Between a slanted arm and the tank's filler tower, the front of a spraying drone's body must be closed against spray by a wall that also carries a 10 g status lamp. Take as datum the upright line where the wall's two outer faces meet, at the height of the arm's axis: the front face runs 31 mm to a rubber trim beside the tower, with the lamp's 12 mm cable entry 15.5 mm along and 8 mm down, and the other face turns back 30 degrees and is crossed squarely by a 30 mm arm 37.6 mm along. Behind it an arm clamp offers M3 threads 17 mm to each side of the arm, 9 mm below and 19 mm above; a leg post begins about 25 mm past the arm, the deck lies 38 mm above the axis and the tank cradle 84 mm below, and 200 walls are needed a year.

It carries no flight load, only a lamp and the odd knock, so 1 mm aluminium sheet is enough. One blank with a single 30-degree bend closes both faces. Two flat pieces would leave a seam at the corner, just where spray arrives from ahead. The inside radius equals the sheet's thickness, which 5052 takes without cracking.

Four 3.4 mm holes hold the wall to the arm clamp. The front face has no screws of its own: the bend stiffens it, and the trim covers the upper half of its free edge at the tower. The lamp is 24 mm wide, and centred on its cable entry it would overlap the trim's 4 mm lip by 0.5 mm, so it is stuck on 1 mm nearer the bend, where it clears the lip by 0.5 mm and still covers the hole. The wall ends 24 mm past the arm, just short of the post, and stands 121.4 mm high, with 0.3 mm free at deck and cradle. At the post that leaves an upright slot 1.6 mm wide, and beside the tower another runs down the 60 mm below the trim, up to 2 mm wide, and nearly 6 mm at its very foot, where the tank's lower edge is rounded. Both would let spray in, so a bead of neutral silicone closes them over their full height. It is run once wall and cradle are both in place, since the cradle backs it at the tower's foot. At the tower it holds to the sheet and only lies against the polyethylene, which is enough to keep spray out. The arm passes through a 31 mm hole and doesn't rest on the sheet. All holes are cut flat before bending, and the piece is then anodised black.

The model, in FreeCAD:

```python
"""Left front wall, seen from ahead, in the drone's own axes: the ground is z = 0, and ahead is -y.
The brief's datum stands at x = -67.4, y = -192, z = 314."""

import FreeCAD as App
import Part
from FreeCAD import Vector
from math import cos, radians, sin

CLEAR = {3: 3.4, 4: 4.5, 6: 6.6}  # ISO 273 medium
ARMS = 6
ARM_STEP = 360 / ARMS
ARM_Z = 314
BODY_Z, BODY_H = 230, 122  # the tank cradle's upper face, and the height from there to the deck
SLANT = 199
END = 191
WALL_T, WALL_GAP = 1, 0.3
WALL_END = 24  # how far a slanted wall runs past its arm; silicone closes the slot between its end and the leg post
WALL_HOLE = 31
PLATE_NOTCH = 1.5  # between the filler tower and the wall's edge
CLAMP_SCREW = 17  # half the spacing of all its M3 holes
CLAMP_FACE_HOLES = (-9, 19)  # above the arm's axis
TOWER_W = 70
LAMP_X = -52  # the cable entry; the lamp itself is centred on x = -53, clear of the trim
LAMP_Z = 306
GROMMET_HOLE = 12


def on_arm(k, r, across=0.0, z=0.0):
    """The point r along arm k and so far to its left."""
    a = radians(k * ARM_STEP)
    return Vector(r * cos(a) - across * sin(a), r * sin(a) + across * cos(a), z)


def slant_x(distance, y):
    """Where a slanted face, square to its arm at that distance, crosses y."""
    return (distance - y * sin(radians(ARM_STEP))) / cos(radians(ARM_STEP))


WALL_HOLES = [(s * CLAMP_SCREW, ARM_Z + z) for s in (-1, 1) for z in CLAMP_FACE_HOLES]
TOWER_SIDE = TOWER_W / 2 + PLATE_NOTCH
WALL_FACE = END + WALL_T

# The bent sheet, with an inside radius of WALL_T about the bend's axis
z0 = BODY_Z + WALL_GAP
bend = Vector(-slant_x(SLANT - WALL_T, END - WALL_T), -(END - WALL_T), z0)
outer = [bend + on_arm(k, 2 * WALL_T) for k in (4, 4.25, 4.5)]
inner = [bend + on_arm(k, WALL_T) for k in (4.5, 4.25, 4)]
slant_outer = on_arm(4, SLANT + WALL_T, -WALL_END, z0)
slant_inner = on_arm(4, SLANT, -WALL_END, z0)
tower_outer = Vector(-TOWER_SIDE, -WALL_FACE, z0)
tower_inner = Vector(-TOWER_SIDE, -END, z0)

profile = Part.Wire([
    Part.LineSegment(slant_outer, outer[0]).toShape(),
    Part.Arc(*outer).toShape(),
    Part.LineSegment(outer[2], tower_outer).toShape(),
    Part.LineSegment(tower_outer, tower_inner).toShape(),
    Part.LineSegment(tower_inner, inner[0]).toShape(),
    Part.Arc(*inner).toShape(),
    Part.LineSegment(inner[2], slant_inner).toShape(),
    Part.LineSegment(slant_inner, slant_outer).toShape(),
])
wall = Part.Face(profile).extrude(Vector(0, 0, BODY_H - 2 * WALL_GAP))

# The holes for the arm and its clamp
holes = [Part.makeCylinder(WALL_HOLE / 2, 4 * WALL_T, on_arm(4, SLANT - 2 * WALL_T, 0, ARM_Z), on_arm(4, 1))]
for across, z in WALL_HOLES:
    holes.append(Part.makeCylinder(CLEAR[3] / 2, 4 * WALL_T, on_arm(4, SLANT - 2 * WALL_T, across, z), on_arm(4, 1)))

# The lamp's cable entry
holes.append(Part.makeCylinder(GROMMET_HOLE / 2, 3 * WALL_T, Vector(LAMP_X, -END + WALL_T, LAMP_Z), Vector(0, -1, 0)))

result = wall.cut(holes)
Part.show(result)
```
